The left side of a machining centre's head cover has to be closed against coolant mist and chips, by a part that can be taken off again; 120 are needed a year. Measured from the cover's lower front corner, the side is 545 mm deep and 1052 mm high, and the neighbouring sheets turn flanges into one plane there: the front one 40 mm deep after a bend of 4 mm outside radius, the floor 36 mm high, the top 20 mm, and the rear one 40 mm deep but only from 460 mm upward. The cover travels 550 mm up and down with the head, and the edge of the fixed roof stands 17 mm outside the flanges' plane.

The neighbours already bring flanges on all four sides, so this part can stay a flat sheet: 541 × 1052 mm of 2 mm DC01, laser cut and powder coated, with no bends at all.

It begins 4 mm behind the cover's front face. Up to there the front sheet is still in its bend, which curves inward from the flanges' plane. A panel that reached further would find no seat there, and its edge would stand free over a gap of up to 4 mm.

Seven M5 button screws hold it, two in the front flange, two in the rear one and three along the floor. The flanges carry the threads, so nobody has to hold nuts inside the closed cover.

Sheet and screw heads together stand less than 5 mm out from the flanges. That leaves 12 mm to the roof's edge as the head passes it, where a panel with an outward rim or handle could catch.

The part in FreeCAD (millimetres):

```python
"""Head cover left.

The origin is the middle of the spindle's nose face; x points right, y to the rear and z up.
The cover's lower front corner is at y = -145, z = 138, and the flanges' plane at x = -143.
"""

import FreeCAD as App
import Part
from FreeCAD import Vector

SHEET = 2
RIGHT = Vector(1, 0, 0)
CLEARANCE = 5.5  # ISO 273, medium

HEAD_UNDER = 140
HOOD_X, HOOD_Y, HOOD_Z, HOOD_SEAM = (-145, 307), (-145, 400), (HEAD_UNDER - SHEET, 1190), 643
HOOD_EDGE = 22  # from an edge of the cover to its screws


def hood_screws(x, heights):
    uprights = [Vector(x, y, z) for y in (HOOD_Y[0] + HOOD_EDGE, HOOD_Y[1] - HOOD_EDGE) for z in heights]
    return uprights + [Vector(x, y, HOOD_Z[0] + HOOD_EDGE) for y in (-70, 150, 370)]


HOOD_LEFT_SCREWS = hood_screws(HOOD_X[0], (HOOD_SEAM, HOOD_Z[1] - HOOD_EDGE))
x = HOOD_X[0]
y = (HOOD_Y[0] + 2 * SHEET, HOOD_Y[1])
z = HOOD_Z

side = Part.makeBox(SHEET, y[1] - y[0], z[1] - z[0], Vector(x, y[0], z[0]))
corners = [e for e in side.Edges if abs(e.BoundBox.XLength - SHEET) < 0.01]
side = side.makeFillet(2, corners)

holes = [Part.makeCylinder(CLEARANCE / 2, SHEET + 2, p - RIGHT, RIGHT) for p in HOOD_LEFT_SCREWS]
side = side.cut(holes)

result = side
Part.show(result)
```
